- Carries the motor's ratings, to be read for the motor's whole life.
- Sits on the outside of a round finned frame. The fins are cut down there to a seat of 75.3 mm radius.
- Datum: the point on the seat midway between its four blind 2 mm holes. These lie 23.5 mm to either side along the axis, and 31.5° to either side round it.
- Room between the standing fins: 90 mm along the curve. Along the axis the seat is 70 mm long: 33.5 mm from the datum toward the motor's output end, and 36.5 mm the other way.
- The frame reaches about 100 °C and is hosed with coolant.
- 400 a year, each with its own serial number.

A label glued across cut fins would touch only their stubs, and the frame is hot and wet. So this is a metal plate on four rivets.

It is 0.5 mm 5052 sheet, laser-cut and rolled to the seat's 75.3 mm radius, so the rivets don't have to pull it into shape. Bare 5052 resists coolant well.

The size follows from the rivets. At 53 mm along the axis, the holes are 3 mm from the edges. At 88 mm along the curve, the plate ends about 2.5 mm beyond them and still drops in between the standing fins. The holes are 2.3 mm for 2 mm rivets, which takes up small errors in the rolling. The corners have a 3 mm radius, so they don't catch a cleaning rag.

A blank plate would carry neither the ratings nor a serial number, so this one has five lines of lettering: the kind of motor; 7.3 kW at 3000 rpm; three phases, 210 V and 23 A; 23 N m and IP65; and the serial number. They run along the motor's axis, to read level from beside the motor, and keep clear of the rivets' heads. Even the small letters are over 2 mm high. A fibre laser engraves them about 0.1 mm deep while the sheet is flat, with a new serial number for each plate; print would wear off under coolant and rags.

The model, in build123d:

```python
"""Nameplate. Rolled about a line parallel to y, 75.3 below the origin, with the middle of its underside on z = 0; the motor's axis runs along y, with its output end at +y."""

import math
from build123d import *

BODY_D = 150  # at the roots of the fins
FIN_PITCH = 4.5  # degrees
FIN_D = 160
PLATE_W = 53
PLATE_L = 88
PLATE_T = 0.5
PLATE_CORNER_R = 3
PLATE_SEAT_R = BODY_D / 2 + 0.3  # the fins are cut down to stubs
RIVET_HOLE = 2.3
RIVET_EDGE = 3
RIVET_SPREAD = 7 * FIN_PITCH  # degrees to each side: in the lands
SERIAL = 1  # a new one for each plate
LETTERING = ("Servo motor", "7.3 kW  3000 rpm", "3~ 210 V  23 A", "23 N m  IP65", f"No. {SERIAL:04}")
LETTER_SIZE = 4.5  # of the font: its small letters are over 2 high
LETTER_DEPTH = 0.1  # engraved by laser before the sheet is rolled
LINE_PITCH = 8  # degrees
UP = (Align.CENTER, Align.CENTER, Align.MIN)

middle = PLATE_SEAT_R + PLATE_T / 2
with BuildPart() as plate:
    with BuildSketch(Plane.XZ):
        Polygon((0, -PLATE_SEAT_R), *[(side * PLATE_L * math.tan(PLATE_L / 2 / middle), PLATE_L - PLATE_SEAT_R) for side in (1, -1)], align=None)
        with Locations((0, -PLATE_SEAT_R)):
            Circle(PLATE_SEAT_R + PLATE_T, mode=Mode.INTERSECT)
            Circle(PLATE_SEAT_R, mode=Mode.SUBTRACT)
    extrude(amount=PLATE_W / 2, both=True)
    fillet(plate.edges().filter_by(lambda e: e.length < 2 * PLATE_T), PLATE_CORNER_R)
    with Locations(*[Pos(0, y * (PLATE_W / 2 - RIVET_EDGE), -PLATE_SEAT_R) * Rot(0, side * RIVET_SPREAD, 0) for y in (-1, 1) for side in (-1, 1)]):
        Cylinder(RIVET_HOLE / 2, FIN_D / 2, align=UP, mode=Mode.SUBTRACT)
    # lettering, each line on its own tangent plane, from the top (+x) down
    for k, line in enumerate(LETTERING):
        turn = LINE_PITCH * ((len(LETTERING) - 1) / 2 - k)
        with BuildSketch(Plane(Pos(0, 0, -PLATE_SEAT_R) * Rot(0, turn, 0) * Pos(0, 0, PLATE_SEAT_R + PLATE_T - LETTER_DEPTH) * Rot(0, 0, -90))):
            Text(line, LETTER_SIZE)
        extrude(amount=PLATE_T, mode=Mode.SUBTRACT)

result = plate.part
```
